- Shuts a ballast pocket on the sloping belly of a soft hull. It is opened by hand whenever the craft is trimmed.
- Datum: the middle of the pocket's bulge, on the skin, with u uphill toward the tail.
- The pocket is 0.25 mm thick and 84 mm wide, and ends in an open mouth at u = 18 mm. Its bulge has a radius of 40 mm and stands 6 mm proud. The sachets reach past the mouth to about u = 40.
- The skin curves with a radius of 900 mm along u and 258 mm across. It is free for 200 mm uphill.
- If the tail drops, up to 50 g of shot bears on the flap: 0.5 N.
- Forming pads take no sheet under 0.25 mm.
- Make 200 a year.

The flap has to close the uphill end of the bulge, so it needs the bulge's shape. It is stretched over the same pad as the pocket, with a shim for the pocket's edge, in 0.25 mm coated nylon, and trimmed square to 50 × 84 mm.

Its fixed end is sealed on the skin beyond the bulge, from about u = 40 to 52, a band 12 mm wide. From there it runs down over the end of the bulge and laps the pocket by 16 mm. Hook-and-loop along the lap keeps it shut against the 0.5 N.

The step down from pocket to skin lies 0.6 mm past the mouth, so the flap does not catch on the pocket's cut edge. The width matches the pocket's.

CAD program (build123d, mm):

```python
"""Tail pocket flap, drawn as if on the crown: z points out of the hull, and the brief's u runs along -x."""

import functools
import math
from build123d import *

NOSE_X = 985
HULL_ARCS = ((200, 30), (680, 79), (1950, 111), (900, 149))  # tangent arcs from the nose: radius, angle of the normal at the arc's end
CLOTH = 0.25  # helium-tight cloth of nylon on PU film, bought by its weight of 90 g/m2; a pad forms none thinner
POCKET_SIZE, POCKET_R, POCKET_RUN = (104, 84), 40, 36  # ballast pockets under the belly; radius and straight length of the pouch
POCKET_LAP, POCKET_PLAY = 16, 0.6  # a flap laps over the mouth
TAIL_POCKET = (-803, 6)


def polar(radius, angle):
    return Vector(radius * math.cos(math.radians(angle)), radius * math.sin(math.radians(angle)))


@functools.cache
def hull_arcs():
    """Centre, radius, first and last angle of each arc of the meridian; x along the axis, y outward."""
    arcs, point, first = [], Vector(NOSE_X, 0), 0
    for radius, last in HULL_ARCS:
        centre = point - polar(radius, first)
        arcs.append((centre, radius, first, last))
        point, first = centre + polar(radius, last), last
    return arcs


def normal_at(x, lift=0):
    """Angle from the axis of the normal at station x, on the surface that lies lift outside the skin."""
    for centre, radius, first, last in hull_arcs():
        if x >= centre.X + polar(radius + lift, last).X:
            break
    return math.degrees(math.acos(min((x - centre.X) / (radius + lift), 1)))


def meridian_point(angle, lift=0):
    centre, radius = next(((c, r) for c, r, first, last in hull_arcs() if angle <= last), hull_arcs()[-1][:2])
    return centre + polar(radius + lift, angle)


def spans(front, rear):
    """The arcs between two angles."""
    return [(centre, radius, max(first, front), min(last, rear)) for centre, radius, first, last in hull_arcs() if first < rear and last > front]


def core(lift, front_x, rear_x):
    """Meridian section of all that lies inside the surface at lift, between two stations."""
    front, rear = normal_at(front_x, lift), normal_at(rear_x, lift)
    with BuildSketch() as section:
        with BuildLine():
            for centre, radius, first, last in spans(front, rear):
                CenterArc(centre, radius + lift, first, last - first)
            Polyline(meridian_point(rear, lift), (rear_x, 0), *([(front_x, 0)] if front else []), meridian_point(front, lift))
        make_face()
    return section.sketch


def on_skin(x, lift=0):
    """Frame on the crown at station x, about the hull's axis: z is the normal, x points forward."""
    angle = normal_at(x)
    point = meridian_point(angle, lift)
    return Pos(point.X, 0, point.Y) * Rot(0, 90 - angle, 0)


def pocket_body(pocket, lift):
    """The skin with the pouch on it, at lift, in the pocket's own frame."""
    (x, rise), length = pocket, POCKET_SIZE[0]
    with BuildPart() as skin:
        revolve(core(lift, x + 0.8 * length, x - 0.8 * length).rotate(Axis.X, 45), Axis.X, 90)
    with BuildPart() as body:
        add(on_skin(x).inverse() * skin.part)
        with BuildSketch(Plane.XY.offset(rise - POCKET_R)):
            SlotCenterToCenter(POCKET_RUN, 2 * (POCKET_R + lift))
            split(bisect_by=Plane.XZ)
        revolve(axis=Axis((0, 0, rise - POCKET_R), (1, 0, 0)))
    return body.part


def pocket_zone(pocket, start, end, margin=0):
    """The room over a pocket from start to end, measured upward: toward the nearer end of the hull."""
    with BuildPart() as room:
        with Locations((math.copysign(1, pocket[0]) * (start + end) / 2, 0, 0)):
            Box(end - start, POCKET_SIZE[1] + 2 * margin, POCKET_R)
    return room.part


def flap_body(pocket, lift):
    """What a flap lies on, at lift: the pocket's cloth as far as its mouth, and then the skin."""
    with BuildPart() as body:
        add(pocket_body(pocket, CLOTH + lift))
        add(pocket_zone(pocket, -POCKET_SIZE[0], POCKET_RUN / 2 + POCKET_PLAY + lift, POCKET_R), mode=Mode.INTERSECT)
        add(pocket_body(pocket, lift))
    return body.part


pocket = TAIL_POCKET

with BuildPart() as cloth:
    add(flap_body(pocket, CLOTH))
    add(pocket_zone(pocket, POCKET_RUN / 2 - POCKET_LAP, POCKET_SIZE[0] / 2), mode=Mode.INTERSECT)
    add(flap_body(pocket, 0), mode=Mode.SUBTRACT)

result = cloth.part
```
